Where two links of a robot arm meet, a gap 5.5 mm wide runs round the joint. One side turns against the other at up to 180°/s. A stretched rubber ring, 3.9 mm wide when free, sits on one side; something must run between it and the other side.

- Turning side: an aluminium rim, 113 to 116 mm in diameter, with a 112.94 mm collar that stands 0.5 mm out of it.
- Rubber's side: a shoulder 116.5 mm in diameter, and in front of it a neck of 113 mm, 2 mm long.
- For service the rubber is rolled away and this part pushed back, which must bare the whole space in front of the neck.
- Keep out dust and splashes; no lubrication.
- 6,000 a year.

Rubber running straight on the rim would grip and wear, at 58 mm x π rad/s = 0.18 m/s. PTFE slides dry on it, and the rubber's squeeze keeps it pressed there.

The ring is 2 mm wide. That is the neck's length, so when it is pushed back nothing stands in the service space. With the 3.9 mm rubber ring it fills the 5.5 mm gap with 0.4 mm of squeeze.

The bore is 113.1 mm: it slips over the neck, and the collar centres it in use. The outside is 116.5 mm, flush with the shoulder. The section is a plain rectangle, parted off a turned tube, with no mould to pay for.

CAD program (build123d, mm):

```python
"""Large slide ring."""

import math
from types import SimpleNamespace
from build123d import *

SLIDE_RING_W, FLAT_RING_W, NECK_L, COLLAR = 2, 3.5, 2, 0.5
WAVE_SQUEEZE = 0.5  # wave washers are drawn so much higher than their room
FRICTION_T, DISC_T, BOARD_T, PLATE_T = 1, 0.5, 1.6, 1
STAR_T = 1.2
STAR_GAP = 0.6
PIN_HEAD_T = 2.5
PIN_SPARE = 1
READER_H = 0.9
READER_GAP = 2.5
HUB_SPIGOT_W = 1
MAGNET_T = 4
SENSOR_H = 0.9
SENSOR_GAP = 0.4
SPACER_H = 7


def joint_size(**sizes):
    """One joint size with the levels of its parts. Origin where joint axis and port axis cross; output at -z, cap at +z, port at +x."""
    j = SimpleNamespace(**sizes)
    j.barrel_r = j.d / 2 + 0.25
    j.recess = j.flange_t - COLLAR
    j.port_face = j.port - j.recess
    j.face_z = -j.out - j.recess
    j.shoulder_z = -j.out + SLIDE_RING_W + FLAT_RING_W
    j.neck_z = j.shoulder_z - NECK_L
    j.gear_z = j.face_z + j.flange_t
    j.brim_z = j.gear_z + j.gear_l
    j.seat_z = j.brim_z + j.bearing_plate_t
    j.stack_z = j.seat_z + 1 + j.winding_h
    j.stack_top = j.stack_z + j.stack_l
    j.web_z = j.stack_top + j.winding_h + 1
    j.deck_z = j.web_z + j.wall
    j.hub_top = j.web_z + j.bearing_w + j.lip_t
    j.clip_z = j.hub_top + 0.5
    j.flats_z = j.clip_z + j.clip_t / 2
    j.star_z = j.clip_z + j.clip_t + FRICTION_T
    j.clutch_z = j.star_z + STAR_T + FRICTION_T
    j.top_clip_z = j.clutch_z + j.clutch_spring[3] - WAVE_SQUEEZE
    j.code_hub_z = j.top_clip_z + j.clip_t + 0.4
    j.pad_z = j.deck_z + j.pad_h
    j.board_z = j.pad_z + j.posts[0]
    j.board_top = j.board_z + BOARD_T
    j.shaft_top = j.board_z - READER_H - READER_GAP  # level with the code disc's face
    j.disc_z = j.shaft_top - DISC_T
    j.disc_bore = j.shaft_d + 2 * HUB_SPIGOT_W
    j.magnet_z = j.board_top + SPACER_H - SENSOR_H - SENSOR_GAP - MAGNET_T
    j.plate_z = j.board_top + j.posts[1]
    j.plate_top = j.plate_z + PLATE_T
    j.tube_l = j.magnet_z + MAGNET_T - j.face_z
    j.pin_z = j.star_z - STAR_GAP - PIN_HEAD_T
    j.boss_z = j.pin_z - PIN_SPARE
    j.tall_angles = [a for a in j.post_angles if math.cos(math.radians(a)) > 0]  # the posts on the port's side
    return j


LARGE = joint_size(
    name="Large", d=116, out=65.2, port=70.65, blend=10, wall=3.5, shelf_t=6, neck_d=113, rim_z=39, rim_slant=20,
    cap_z=67, cap_slant=8, cap_edge=9, post_angles=(45, 135, 225, 315), post_r=50, posts=(20, 15, 15), pad_h=3,
    screw=4, seam_r=50, seam_screw_l=16, seam_thread=9, seam_torque=3, keyhole_d=8.5, twist=7, flange_t=8, channel_w=22, pocket_depth=36, rib_t=2.5,
    gear=25, gear_d=110, gear_l=34, ring_l=24, brim_t=3, race_r=44, roller=3.5, spline_d=62, rigid_d=85, cam_l=9, cam_bore=28,
    gear_screws=12, gear_screw_r=51, gear_screw_l=35, flange_screws=16, flange_screw_r=38.5, flange_screw_l=16,
    stator_d=85, stator_bore=63, stack_l=13, winding_h=5.5, stator_rim=2.2, rotor_bore=51, lead_angle=255, lead_slot=10, lead_room=4.5,
    shaft_d=30, shaft_bore=21, bearing_d=42, bearing_w=7, inner_ring_d=33.8, lip_t=2, bearing_plate_t=4, preload_spring=(41.6, 35, 0.5, 2.2),
    tube_d=16, tube_bore=12, tube_seat=15, mouth_bush=(10, 12, 7, 18), seal_d=22, disc_d=44,
    friction_d=42, shaft_flats=28, star_r=44, tooth_w=9, brake_angle=180, pin_r=47, pin_head_d=10, solenoid_r=47, stem_d=5, stem_l=30,
    clip_t=1.5, clip_groove=28.6, clip_back=3.5, clip_lug=5, clutch_spring=(42, 30.4, 0.45, 2.5),
    board_r=54, board_flat=44, encoder_angle=110, magnet_angle=160, plate_r=38, plate_hub=11.7, grommet=(6, 2.5, 9, 1.5), meander_w=1.5, meander_pitch=5, meanders=4,
    sockets={"tube power": (27, 7), "tube bus": (27, -7), "port power": (37.5, 16), "port bus": (38, -16), "motor": (8, -45)},
    power_pins=3, motor_amps=9, motor_wire=16, motor_lead_l=100, tail_rise=14, tube_tails=(42, 42), port_tails=(40, 40),
    rated=108, peak=150)  # what the gear bears on average, and the controller's limit


def ring(outside, bore, length):
    with BuildPart() as piece:
        with BuildSketch():
            Circle(outside / 2)
            Circle(bore / 2, mode=Mode.SUBTRACT)
        extrude(amount=length)
    return piece.part


def slide_ring_sizes(j):
    return j.d + 0.5, j.neck_d + 0.1, SLIDE_RING_W


result = ring(*slide_ring_sizes(LARGE))
```
